On the side of a robot's wrist is a window of 36 × 76 mm, through which a motor's leads are drawn during assembly. It then has to be closed to IP65 and carry the socket for those leads. The wrist has a milled pad of 56 × 110 mm round the window, with four M4 threads 19 mm to each side of its centre and 46 mm above and below, and a 2 mm gasket lies on it. The socket has an M20 × 1.5 thread, a 28 mm flange with an O-ring that seals from behind, and a nut in front. A conduit plugged into it tugs as the wrist tilts by 130° each way. Build rate: 300 a year.

The plate needs a flat back for two seals, the gasket and the socket's O-ring, and enough stiffness to keep both pressed while the conduit tugs. Flat steel sheet, 3 mm thick, does that. DC01 is laser cut and powder coated black, with no bends.

At 54 × 108 mm it stays 1 mm inside the pad's edge. It overlaps the window by 9 mm at the sides and 16 mm at the ends. The M4 screws sit in those end bands, beyond the window, so their 4.5 mm holes open into solid metal and not into the wrist.

The socket goes through a 20.5 mm hole in the middle. Its flange passes the 36 mm window, so the socket can be mounted on the plate first and the two put on together. The corners are rounded to 4 mm.

The model, in FreeCAD:

```python
"""Wrist cable plate."""

import FreeCAD as App
import Part
from FreeCAD import Vector

CLEAR = {3: 3.4, 4: 4.5, 5: 5.5, 6: 6.6, 8: 9, 10: 11, 12: 13.5, 14: 15.5}  # ISO 273, medium
CABLE_PLATE = (54, 108)
CABLE_PLATE_SCREWS = [(x, z) for x in (-19, 19) for z in (-46, 46)]
BRACKET_THICK = 3
ELBOW_FITTING = 20


def oblong(long, wide, radius, thick):
    plate = Part.makeBox(long, wide, thick, Vector(-long / 2, -wide / 2, 0))
    corners = [e for e in plate.Edges if e.BoundBox.ZLength > thick / 2]
    return plate.makeFillet(radius, corners)


def pierced(shape, thick, *holes):
    """A plate less (diameter, spots) holes."""
    drills = [
        Part.makeCylinder(d / 2, thick + 2, Vector(x, y, -1))
        for d, spots in holes
        for x, y in spots
    ]
    return shape.cut(drills)


thick = BRACKET_THICK

piece = pierced(
    oblong(*CABLE_PLATE, 4, thick),
    thick,
    (CLEAR[4], CABLE_PLATE_SCREWS),
    (ELBOW_FITTING + 0.5, [(0, 0)]),
)

result = piece
Part.show(result)
```
